- Hangs the gear motor of a side brush under a floor robot.
- Datum: the output shaft's axis on the motor's lower face; z down, y away from the gearbox's centre.
- Motor: 37 mm body centred at y = -7, with a boss 12 mm across and 6 mm high on the datum. M3 threads at x = ±13.42, y = 0.75 and -14.75. They are only 3 mm deep; a screw that goes further reaches the gears. The shortest stock screw is 4 mm.
- Frame: two pillars end at z = 0, at x = ±27, y = -11, with M3 threads.
- The brush's hub turns from z = 7 downward, so nothing fixed may stand there.
- Torque is limited to 0.6 N m, in either direction.
- Dust and hair, no water.
- Yearly need: 4,000.

All the seats lie in one plane, so this is a flat plate: DC01 steel, laser-cut and e-coated.

The screws settle its thickness. At 1.9 mm, a 4 mm screw enters the motor by 2.1 mm: enough thread, and 0.9 mm short of the limit. A plate under 1 mm would let it touch the gears, and one of 3 mm would leave a single millimetre of thread.

The torque is small here: 0.6 N m over pillars 54 mm apart is 11 N at each.

A 12.2 mm hole fits the motor's boss and centres the shaft. Six 3.2 mm holes take motor and pillars. The outline, 66 × 39.5 mm, wraps these holes and tapers to the boss on the far side. With button heads 1.65 mm high the screws end at z = 3.6, well clear of the hub.

The model, in build123d:

```python
"""Brush plate."""

import math
from build123d import *

T = 1.9
BRUSH_PILLARS, BRUSH_MOTOR_HOLES = [(-27, -11), (27, -11)], [(-13.42, 0.75), (13.42, 0.75), (-13.42, -14.75), (13.42, -14.75)]
BRUSH_DRIVE_BOSS = 12


def rod(a, b, d, d_end=None):
    """A cylinder, or a cone, from a to b."""
    a, b = Vector(a), Vector(b)
    place = Plane(a, z_dir=b - a)
    return Solid.make_cylinder(d / 2, (b - a).length, place) if d_end in (None, d) else Solid.make_cone(d / 2, d_end / 2, (b - a).length, place)


def rounded(points):
    """A closed outline through (u, v) or (u, v, corner radius)."""
    with BuildSketch() as outline:
        with BuildLine():
            Polyline([p[:2] for p in points], close=True)
        make_face()
        for p in points:
            if len(p) > 2:
                fillet(outline.vertices().sort_by_distance((*p[:2], 0))[0], p[2])
    face = outline.sketch.face()
    return face if face.normal_at().Z > 0 else -face


def flange_planes(a, b, angle, t):
    """For a bend that starts along a to b, with the flange to the right: the plane of that line, its bend axis, and the plane of the flange's underside."""
    a, b = Vector(a), Vector(b)
    start = Plane((a + b) / 2, (a - b).normalized(), (0, 0, 1))
    axis = Axis(start.origin + Vector(0, 0, 2 * t if angle > 0 else -t), start.x_dir)
    swing = lambda v: v.rotate(Axis((0, 0, 0), axis.direction), angle)
    return start, axis, Plane(axis.position + swing(start.origin - axis.position), start.x_dir, swing(start.z_dir))


def folded(flat, t=T, flanges=(), holes=(), place=Plane.XY):
    """A sheet of thickness t on the plane place. flanges: (a, b, angle, sketch), bent to an inner radius of t; the sketch's u runs along the bend
    and its v away from it. holes, drilled after bending: (mouth, direction, diameter, tapped)."""
    with BuildPart() as part:
        extrude(place * flat, t, dir=place.z_dir)
        for a, b, angle, sketch in flanges:
            start, axis, end = flange_planes(a, b, angle, t)
            half = math.dist(a, b) / 2
            edge = start * Face(Wire.make_polygon([(-half, 0, 0), (half, 0, 0), (half, 0, t), (-half, 0, t)]))
            add(place * Solid.revolve(edge, abs(angle), axis if angle > 0 else -axis))
            add([place * Solid.extrude(end * face, end.z_dir * t) for face in sketch.faces()])
        if holes:
            add([rod(Vector(p) - Vector(way) * 0.1, Vector(p) + Vector(way) * (t + 0.1), d) for p, way, d, _ in holes], mode=Mode.SUBTRACT)
    return part.part


def pierced(outline, *holes):
    """An outline less holes, each (diameter, centres) or a sketch."""
    with BuildSketch() as flat:
        add(outline)
        for hole in holes:
            if isinstance(hole, tuple):
                with Locations(*hole[1]):
                    Circle(hole[0] / 2, mode=Mode.SUBTRACT)
            else:
                add(hole, mode=Mode.SUBTRACT)
    return flat.sketch


def flat_brush_plate():
    outline = rounded([(-33, -17, 4), (-14, -24, 8), (14, -24, 8), (33, -17, 4), (33, -6, 4), (7, 15.5, 6), (-7, 15.5, 6), (-33, -6, 4)])
    return dict(flat=pierced(outline, (BRUSH_DRIVE_BOSS + 0.2, [(0, 0)]), (3.2, BRUSH_MOTOR_HOLES + BRUSH_PILLARS)), t=T)


result = folded(**flat_brush_plate())
```
